- Job: the turning end cover of an outrunner motor on a drone. It joins magnet ring, shaft and propeller.
- Heights are from the motor's mounting face.
- Magnet ring: 87 mm outside, 85 mm bore, top edge at 19; its magnets end at 16.5.
- Shaft: 10.045 mm press seat from 17 to 23, then a head 13 mm across and 1.4 high.
- Upper bearing: inner ring, 12.9 mm outside, top at 16. It must be held down here without touching the outer ring.
- Fixed parts below: a 30 mm core up to 16, windings up to 18.5 within 80 mm diameter.
- Propeller: flat 34 mm hub seated at 24.5, four M3 screws on a 20 mm circle, reaching 5.5 mm below the seat.
- Thrust about 35 N, peak torque 1.4 N m, up to 3,900 rpm. The windings need cooling air.
- 320 a year.

The bell has to run true, so the magnet spigot and the shaft seat are turned in one chucking, from 7075 for the threads and the press fit.

Thrust goes straight from propeller to shaft, so metal is concentrated in the middle: the hub is 7.5 mm thick and threaded through. A 12.5 mm nose touches only the bearing's inner ring. The shaft's head sinks into a 1.5 mm recess, just under the propeller seat.

The outer web carries only the magnets and their torque, so it is 1.5 mm thick. It clears the windings by 2 mm. An 84.95 mm spigot, 1.5 mm deep, centres the magnet ring for bonding.

Thirty-six radial slots, 10 x 3 mm, let air through. The ribs between them are 2.5 mm at their narrowest; at 1.4 N m each carries about 1 N. Slots, recess and threads are done on the mill.

CAD program (build123d, mm):

```python
"""Motor bell."""

import math
from build123d import *

M3 = 3
LEAD = 0.3  # lead-in chamfers
MOTOR_D, MOTOR_H = 87, 22
BEARING_BORE = 10
BEARING_W = 5
UPPER_BEARING_Z = 11
TEETH = 36
FLUX_BORE, FLUX_Z, FLUX_H = 85, 7, 12
BELL_SPIGOT_Z, BELL_WEB_Z, BELL_RECESS_D = 17.5, 20.5, 82
BELL_HUB_D, BELL_HUB_Z, BELL_NOSE_D = 28, 17, 12.5
BELL_SEAT_D, BELL_SEAT_Z, BELL_CONE_D, BELL_CONE_Z, BELL_EDGE = 34, 24.5, 56, 23.5, 0.8
VENT_R, VENT_L, VENT_W = 35, 10, 3
SHAFT_HEAD_D = 13
SHAFT_HEAD_Z = 23
PILOT_PLAY = 0.05
PROP_PCD = 20


def polar(r, angle):
    return (r * math.cos(math.radians(angle)), r * math.sin(math.radians(angle)))


def circle_of(r, count, start=0):
    return [polar(r, start + 360 / count * k) for k in range(count)]


PROP_SCREWS = circle_of(PROP_PCD / 2, 4, 45)


def holes(points, d):
    """Round holes in the sketch that is being drawn."""
    with BuildSketch() as sketch:
        with Locations(*points):
            Circle(d / 2)
    return sketch.sketch


def half_section(points):
    """A profile of (radius, height) points, for a revolve about z."""
    with BuildSketch(Plane.XZ) as sketch:
        with BuildLine():
            Polyline(*points, close=True)
        make_face()
    return sketch.sketch


def round_edges(part, d, z):
    """The circular edges about the z axis of diameter d at height z."""
    return [e for e in part.edges().filter_by(GeomType.CIRCLE) if abs(2 * e.radius - d) < 1e-3 and (e.arc_center - Vector(0, 0, z)).length < 1e-3]


nose, rim, spigot = UPPER_BEARING_Z + BEARING_W, FLUX_Z + FLUX_H, (FLUX_BORE - PILOT_PLAY) / 2
with BuildPart() as bell:
    revolve(half_section([
        (0, nose), (BELL_NOSE_D / 2, nose), (BELL_NOSE_D / 2, BELL_HUB_Z), (BELL_HUB_D / 2, BELL_HUB_Z), (BELL_HUB_D / 2, BELL_WEB_Z),
        (BELL_RECESS_D / 2, BELL_WEB_Z), (BELL_RECESS_D / 2, BELL_SPIGOT_Z), (spigot, BELL_SPIGOT_Z), (spigot, rim), (MOTOR_D / 2, rim), (MOTOR_D / 2, MOTOR_H),
        (BELL_CONE_D / 2, MOTOR_H), (BELL_SEAT_D / 2, BELL_CONE_Z), (BELL_SEAT_D / 2, BELL_SEAT_Z), (0, BELL_SEAT_Z)]), Axis.Z)
    with Locations((0, 0, BELL_SEAT_Z)):
        CounterBoreHole(BEARING_BORE / 2, SHAFT_HEAD_D / 2 + 0.25, BELL_SEAT_Z - SHAFT_HEAD_Z)
    chamfer(round_edges(bell, MOTOR_D, MOTOR_H), BELL_EDGE)
    chamfer(round_edges(bell, 2 * spigot, BELL_SPIGOT_Z), LEAD)
    with BuildSketch():
        with PolarLocations(VENT_R, TEETH):
            SlotOverall(VENT_L, VENT_W)
        add(holes(PROP_SCREWS, M3))
    extrude(amount=BELL_SEAT_Z, mode=Mode.SUBTRACT)

result = bell.part
```
